- Joins a drone's two-blade propeller to its motor and lets it rock like a seesaw.
- Datum: centre of the rocking axis, which runs along y. Blades lie along x, z up.
- Motor: flat face at z = -34, M6 threads at x = ±15, y = ±17. A round head, 27.94 mm across and 3 mm high, marks its centre.
- Rocking clamp: 48 mm wide over its bush flanges, z from -17 to +17, reaching 62 mm either way in x. A shim of 0.1 to 0.7 mm goes on each side.
- Rocking bolt: shoulder 10 mm across and 65 mm long.
- The clamp should meet two rubber buffers, 10 mm across and 8 high, at 8 degrees, and metal at 10.5. The buffers are glued to the yoke's base, centred at x = ±15, y = 0.
- Folded blades lie along y; their edges come within 23 mm of the yz plane.
- Peak load: 540 N of lift with 29 N m of torque, at 2,720 rpm.
- 20,000 a year, outdoors.

Seen along x this is one constant shape, a channel with two cheeks and two low ribs, so I saw it from a 6061-T6 extrusion. A cast or forged yoke would need its cheeks machined as well.

The cheeks are 8.2 mm thick and 48.6 mm apart, which fills the bolt's 65 mm shoulder and leaves room for the shims. Torque pushes each cheek with 29 / 0.057 = 510 N, 28 mm above the 6 mm base. That is under 6 MPa at its foot, so stiffness and bearing area set the thickness, not strength.

The buffers stand between the ribs. The ribs end at z = -21, where the tilted clamp lands on their ends at 10.5 degrees.

Both saw cuts lean 12 degrees. The yoke is 46 mm long at the base, but at the height of the blade roots less than 18 mm either side of centre. Square ends would touch the folded blades. A milled recess takes the motor's round head and centres the propeller.

The part in CadQuery (millimetres):

```python
"""Teeter yoke."""

import math
import cadquery as cq

CLEAR = {3: 3.4, 4: 4.5, 5: 5.5, 6: 6.6, 8: 8.4}
BUSH = (10, 12, 18, 1, 7)
BELL_BOSS = 64
SHAFT_HEAD = 28
TEETER_Z, TEETER = 98, 10.5
YOKE_LONG, YOKE_WIDE, YOKE_GAP, YOKE_BASE, YOKE_TOP, YOKE_TAPER, YOKE_SCREWS = 46, 65, 48.6, 6, 12, 12, (15, 17)
CLAMP_GAP = 22
PLATE_THICK = 6
STOP_RIB = (6, 10.5)


def cos(angle):
    return math.cos(math.radians(angle))


def tan(angle):
    return math.tan(math.radians(angle))


SHAFT_HEAD_THICK = 3
YOKE_UNDER = BELL_BOSS - TEETER_Z
YOKE_DECK, STOP_REACH = YOKE_UNDER + YOKE_BASE, 20.2
STOP_TOP = -(CLAMP_GAP / 2 + PLATE_THICK) / cos(TEETER) - STOP_REACH * tan(TEETER)  # the lower plate meets a buffer at 8 degrees, and then two ribs
YOKE_SECTION = [(YOKE_WIDE / 2, YOKE_UNDER), (YOKE_WIDE / 2, YOKE_TOP), (YOKE_GAP / 2, YOKE_TOP), (YOKE_GAP / 2, YOKE_DECK),
                (STOP_RIB[1], YOKE_DECK), (STOP_RIB[1], STOP_TOP), (STOP_RIB[0], STOP_TOP), (STOP_RIB[0], YOKE_DECK)]


def make_teeter_yoke():
    """The blade clamp rocks between its cheeks, so that unequal lift and gyroscopic moments stay off the motor and the arm."""
    narrow = YOKE_LONG / 2 - (YOKE_TOP - YOKE_UNDER) * tan(YOKE_TAPER)
    yoke = (
        cq.Workplane("YZ")
        .workplane(offset=-YOKE_LONG / 2)
        .polyline([*YOKE_SECTION, *((-y, z) for y, z in reversed(YOKE_SECTION))])
        .close()
        .extrude(YOKE_LONG)
    )

    # outer corners, cheek roots, rib roots and rib tops
    yoke = yoke.edges("|X and (>Z or <Z)").fillet(2)
    yoke = (
        yoke.edges("|X")
        .filter(lambda e: abs(e.Center().z - YOKE_DECK) < 0.01 and abs(e.Center().y) > STOP_RIB[1] + 1)
        .fillet(1.5)
    )
    yoke = (
        yoke.edges("|X")
        .filter(lambda e: abs(e.Center().z - YOKE_DECK) < 0.01 and abs(e.Center().y) < STOP_RIB[1] + 1)
        .fillet(0.8)
    )
    yoke = yoke.edges("|X").filter(lambda e: abs(e.Center().z - STOP_TOP) < 0.01).fillet(0.5)

    taper = (
        cq.Workplane("XZ")
        .workplane(offset=-40)
        .polyline([(YOKE_LONG / 2, YOKE_UNDER), (narrow, YOKE_TOP), (-narrow, YOKE_TOP), (-YOKE_LONG / 2, YOKE_UNDER)])
        .close()
        .extrude(80)
    )
    under = cq.Workplane("XY", origin=(0, 0, YOKE_UNDER))
    shaft_head = under.circle(SHAFT_HEAD / 2).extrude(SHAFT_HEAD_THICK + 0.2)
    screws = (
        under.rect(2 * YOKE_SCREWS[0], 2 * YOKE_SCREWS[1], forConstruction=True)
        .vertices()
        .circle(CLEAR[6] / 2)
        .extrude(YOKE_BASE + 1)
    )
    bush = cq.Workplane("XZ").workplane(offset=-40).circle(BUSH[0] / 2).extrude(80)

    return yoke.intersect(taper).cut(shaft_head).cut(screws).cut(bush)


result = make_teeter_yoke()
```
